- Job: keep a toy quadcopter's propeller at its height above the upper bearing, and cover the bare shaft between them.
- Shaft: 2 mm steel, up to about 7,000 rpm. The part may turn with it or lag behind.
- Below: a bronze bearing flange 5 mm across; its top face is the datum.
- Above: a ring groove in the propeller's underside, open downward, its floor 12.1 mm above the datum and 1.7 mm deep. The groove's inner wall is 4.83 mm across at the floor, its outer wall 7.0.
- End play wanted: 0.2 mm at each of the shaft's two bearings in dry air, and never none in humid air. At the lower bearing the hub of a PA6 gear, 4.7 mm long, stops the shaft's rise.
- Load: a rotor of about 4 g at rest, and a thumb's push when the propeller is fitted. In flight the lift takes the load off.
- No lubricant is added. 800,000 a year.

Since it only spaces, I leave it loose on the shaft and make it a thin cup of PA6, which slides on bronze without added oil. It is 11.9 mm long, 0.2 short of the gap. In humid air, near 90 %, nylon grows by about 1.5 %. That adds 0.18 mm here and 0.07 to the gear's hub, so 0.15 remains of the shaft's 0.4 mm in all.

The lower end has a 1.2 mm floor with a 2.15 mm hole. That end bears on the flange and keeps the sleeve near the shaft's middle. Above the floor the wall is about 0.75 mm thick and stands clear of the shaft.

Outside and inside both widen upward at 2.5°, from 5.7 to 6.7 mm outside. This gives the mould its draft and brings the rim into the groove, with 0.13 mm to the outer wall and 0.2 to the inner one. The parting line lies at the wide rim, away from the face that rubs.

The part in CadQuery (millimetres):

```python
"""Shaft sleeve. A loose spacer: it runs on the upper bush's flange, and the outer wall of the propeller's groove centres its top."""

import math
import cadquery as cq

SKIN = 0.7
COLUMN_TOP = 85
SHAFT_D = 2
BUSH_T = 0.5
END_PLAY = 0.2  # at each bush
SLEEVE_Z = COLUMN_TOP + BUSH_T + END_PLAY
SLEEVE_D = 5.7
SLEEVE_TAPER = 2.5
SLEEVE_FLOOR = 1.2
SPIGOT_H = 2.6
HUB_Z = 95


def tan(degrees):
    return math.tan(math.radians(degrees))


SLEEVE_H = HUB_Z + SPIGOT_H - SLEEVE_Z

outer_r = SLEEVE_D / 2
inner_r = SLEEVE_D / 2 - SKIN
bore_r = (SHAFT_D + 0.15) / 2
size = 0.3  # the chamfer at the mouth of the bore

sleeve = (
    cq.Workplane("XZ")
    .polyline([
        (bore_r + size, 0),
        (outer_r, 0),
        (outer_r + SLEEVE_H * tan(SLEEVE_TAPER), SLEEVE_H),
        (inner_r + (SLEEVE_H - SLEEVE_FLOOR) * tan(SLEEVE_TAPER), SLEEVE_H),
        (inner_r, SLEEVE_FLOOR),
        (bore_r, SLEEVE_FLOOR),
        (bore_r, size),
    ])
    .close()
    .revolve(360, (0, 0, 0), (0, 1, 0))
)

result = sleeve
```
